Design the front half of a tilting camera housing for a small drone. It turns from level to straight down.

Datum: the tilt axis at the centre plane; f is forward, z up.

- The rear half meets it at f = 0 and has 1.6 mm holes at x = ±9.3, z = -8.6.
- Fixed journals of 6.0 mm reach in to x = ±9.6; their shoulders are at x = ±12.6.
- A tilt drive fills x = -6.3 to 6.7 and z = -10.2 to 3.3, with its front face at f = 3.1.
- The camera module is 8 x 8 mm, f = 4.2 to 10.2, centred at z = -2.2. Its 5.8 mm barrel ends at f = 11.2. A flat lead 6 mm wide leaves over the top of the drive.
- A round window, 8.9 mm across, has its back at f = 11.3.
- The bay's ceiling is 9.8 mm above the axis, and its rear wall 13.7 mm behind the axis.
- The lens must stay aligned after knocks. Dry use.
- 100,000 a year.

The housing has to hold a lens and turn on two journals, with little load. ABS, injection moulded with 1.2 mm walls, does both. The housing's main recess ends at f = 9.0, which alone would leave the bezel 2.5 mm thick on each side of the lens, twice the wall, and its face would be likely to sink there. So the bezel's back is cored 1.3 mm deeper, to f = 10.3, which leaves 1.2 mm behind the sunk face. The deeper core ends at x = ±9.4 and leaves the bezel's sides 1.3 mm thick: as wide as the main recess, which ends at x = ±10.2, it would leave them only 0.5 mm. The two screw bosses run on through the deeper core, as a gap under their ends would lock the part in the mould.

It is 24.8 mm wide, which leaves 0.2 mm to each shoulder, and its top is 8.7 mm above the axis, under the ceiling. Its underside is 13 mm below the axis; it turns toward the rear wall as the lens turns down, and clears it by 0.7 mm. The parting face lies on the tilt axis, so each half carries half of the 6.2 mm journal holes and the case simply closes round the journals.

The module sits in a square pocket, a close fit on its 8 mm body. The module is glued there. The pocket's rim ends 0.05 mm short of the drive and so keeps the drive in its place. A gap in the rim lets the flat lead rise over the drive.

In front of the module is a 1.1 mm ledge with a 6 mm opening for the barrel. The window lies on its other side, in a 9.0 mm seat inside a raised ring of 11.8 mm.

Two bosses with 1.1 mm pilot holes, 8 mm deep, meet the rear half's holes. The bezel's face is sunk 0.3 mm within a rim.

CAD program (CadQuery, mm):

```python
"""Camera front. The origin is the brief's datum; forward, the brief's f, is -y."""

import math
import cadquery as cq

WALL = 1.2
DRAFT = 1
PLAY = 0.2
CAMERA_FRONT = [(0, 12.4, 8.7, -13, 5.5, 2.6), (-6, 12.2, 8, -12.85, 6, 2.6), (-9.6, 12, 6.2, -12.7, 7, 2.6), (-10.2, 11.4, 5.6, -12.1, 6.5, 2)]
BEZEL = [(-6, 11, 6.4, -10.4, 5.6, 5), (-11.2, 10.6, 5.8, -10, 5.4, 4.8), (-11.8, 10, 5.2, -9.4, 4.8, 4.2)]
BEZEL_RIM, BEZEL_SINK, TAB_GROOVES_X = 1, 0.3, (-1.8, -0.6, 0.6, 1.8)
LENS_Z = -2.2
LENS_RING_D = 11.8
LENS_D = 9
LENS_RING_Y = -12.6
DRUM_X = (15.2, 20.6)
SMALL_PILOT = 1.1
SMALL_BOSS = 3.4
GROOVE_W = 0.5
MODULE_W = 8
PLUG_WAY = (7.6, 3.4)  # the first value is the width of the gap for the camera's flat lead
JOURNAL_D = 6
JOURNAL_X = 9.6
SERVO_T = 6.2
CAMERA_SCREW = (9.3, -8.6)
MODULE_Y = (-4.2, -10.2)
WINDOW_Y = -11.3


def lean(height, draft=DRAFT):
    return abs(height) * math.tan(math.radians(draft))


def forward(height):
    """A workplane in (x, z), at a height toward the nose."""
    return cq.Workplane("XZ", origin=(0, -height, 0))


def outline(section, inset=0, height=0):
    """A closed wire around a section (half, top, bottom, r_top, r_bottom), drawn in by inset."""
    half, top, bottom, r_top, r_bottom = section
    half, top, bottom = half - inset, top - inset, bottom + inset
    if not r_top:
        return forward(height).center(0, (top + bottom) / 2).rect(2 * half, top - bottom).val()
    r_top, r_bottom = max(r_top - inset, 0.3), max(r_bottom - inset, 0.3)
    return (
        forward(height)
        .moveTo(r_bottom - half, bottom)
        .lineTo(half - r_bottom, bottom)
        .tangentArcPoint((r_bottom, r_bottom))
        .lineTo(half, top - r_top)
        .tangentArcPoint((-r_top, r_top))
        .lineTo(r_top - half, top)
        .tangentArcPoint((-r_top, -r_top))
        .lineTo(-half, bottom + r_bottom)
        .tangentArcPoint((r_bottom, -r_bottom))
        .close()
        .val()
    )


def centred(width, length, z, radius=0):
    return (width / 2, z + length / 2, z - length / 2, radius, radius)


def loft(wires):
    return cq.Workplane(obj=cq.Solid.makeLoft(wires, True))


def stack(section, levels):
    """A ruled loft of one outline through levels (height, inset)."""
    return loft([outline(section, inset, height) for height, inset in levels])


def drafted(section, z0, z1, inset=0, draft=DRAFT):
    """An outline that has its size at z0 and narrows by the draft toward z1."""
    return stack(section, [(z0, inset), (z1, inset + lean(z1 - z0, draft))])


def turned(profile, x=0, z=0):
    """A solid of revolution from (diameter, height), closed along its axis."""
    points = [(0, -profile[0][1]), *((d / 2, -h) for d, h in profile), (0, -profile[-1][1])]
    return cq.Workplane("XY").polyline(points).close().revolve(360, (0, 0, 0), (0, 1, 0)).translate((x, 0, z))


def case_skin(sections, wall=0):
    """A loft along y through a case's sections, or the room in it."""
    last = sections[-1][0]
    return loft([outline(section, wall, -y - wall * y / last if y else -wall / 2) for y, *section in sections])


inside = case_skin(CAMERA_FRONT, WALL / 2).union(case_skin(BEZEL, WALL / 2))
face, pocket = -BEZEL[-1][0], MODULE_W + PLAY

front = case_skin(CAMERA_FRONT).union(case_skin(BEZEL))
front = front.cut(drafted(BEZEL[-1][1:], face, face - BEZEL_SINK, BEZEL_RIM, 30))
front = front.union(turned([(LENS_RING_D, face - 0.5), (LENS_RING_D - 0.6, -LENS_RING_Y)], 0, LENS_Z))
front = front.union(stack(centred(7, 3, 5.6, 0.8), [(5, -0.4), (9.6, 0), (10.6, 0.6)]))  # the tab over the bezel
front = front.cut(forward(7.6).pushPoints([(x, 7.85) for x in TAB_GROOVES_X]).rect(GROOVE_W, 2).extrude(face - 7.6))

# the bezel's back is cored deeper than the case, a wall inside its outline and a wall behind its sunk face
core = drafted(BEZEL[1][1:], 8, face - BEZEL_SINK - WALL, WALL)
front = front.cut(case_skin(CAMERA_FRONT, WALL)).cut(core)

# the pocket of the camera module; its rim bears on the servo
rim = drafted(centred(pocket + 2.3, pocket + 2.3, LENS_Z, 1), face - 1, SERVO_T / 2 + 0.05, draft=0.6)
front = front.union(rim.intersect(inside))
front = front.cut(drafted(centred(pocket + 0.15, pocket + 0.15, LENS_Z), SERVO_T / 2, -MODULE_Y[1], draft=0.6))
front = front.cut(drafted(centred(PLUG_WAY[0], 4, 2), SERVO_T / 2, 0.6 - MODULE_Y[0]))  # the module's flat lead goes out over the servo
front = front.cut(
    turned([(LENS_D - 3, 9), (LENS_D - 3, -WINDOW_Y), (LENS_D, -WINDOW_Y), (LENS_D, -LENS_RING_Y - 0.5), (LENS_D + 0.9, -LENS_RING_Y)], 0, LENS_Z)
)

# through the bezel's core, so that no gap is left under them
boss = turned([(SMALL_BOSS + 0.8, face - 1), (SMALL_BOSS + 0.8 - 2 * lean(face - 1), 0)], *CAMERA_SCREW).intersect(inside)
front = front.union(boss).union(boss.mirror("YZ"))

screw_x, screw_z = CAMERA_SCREW
front = front.cut(forward(0).pushPoints([(screw_x, screw_z), (-screw_x, screw_z)]).circle(SMALL_PILOT / 2).extrude(8))

trunnion_hole = cq.Workplane("YZ").workplane(offset=JOURNAL_X - 0.3).circle((JOURNAL_D + PLAY) / 2).extrude(DRUM_X[0] - JOURNAL_X + 0.3)
front = front.cut(trunnion_hole).cut(trunnion_hole.mirror("YZ"))

result = front
```
